A freezer door of about 45 kg turns on three of these pins, 9,000 a year, and is lifted off them for service. Each pin stands upright in an aluminium hinge leaf with a 12 mm bore, 40 mm deep, that ends on a step with an 11 mm hole; the door's leaf above brings a plastic bush of 10 mm bore, which starts at the lower leaf's top face, is 30 mm long and has 12 mm of free space above it. The open door pushes the top and bottom pins sideways with 230 N, and the hinge gets wiped and sweats.

The pin has to stay in the lower leaf and let the upper one go. Its foot is therefore 12.04 mm thick, a press fit in the 12 mm bore, with a taper that leads it in and lands on the step. The upper part is 9.92 mm, and the bush turns freely on it.

It rises 31 mm at full thickness, just past the bush, and then tapers over 2 mm so that a heavy door finds it when lowered.

If the bush bears only at its top end, the bending stress is 230 × 30 / 96 mm³ = 72 MPa, low for stainless. That leaves the choice to machining and rust: 303 cuts freely and needs no plating that the bush could wear off. The pin is turned from 13 mm bar in one clamping.

The part in build123d (millimetres):

```python
"""Hinge pin, upright as fitted; the lower leaf's top face lies at z = -1."""

from build123d import *

LEAF_BORE = 12
HINGE_PIN_D = 10
PIN_SEAT = 40
HINGE_PIN_PROFILE = [(LEAF_BORE / 2 - 0.5, -PIN_SEAT - 1), (LEAF_BORE / 2 + 0.02, 1 - PIN_SEAT), (LEAF_BORE / 2 + 0.02, -1), (HINGE_PIN_D / 2 - 0.04, -1),
                     (HINGE_PIN_D / 2 - 0.04, 30), (HINGE_PIN_D / 2 - 1, 32)]
profile = HINGE_PIN_PROFILE
bore = 0

with BuildPart() as piece:
    with BuildSketch(Plane.XZ):
        Polygon((bore / 2, profile[0][1]), *profile, (bore / 2, profile[-1][1]), align=None)
    revolve(axis=Axis.Z)

result = piece.part
```
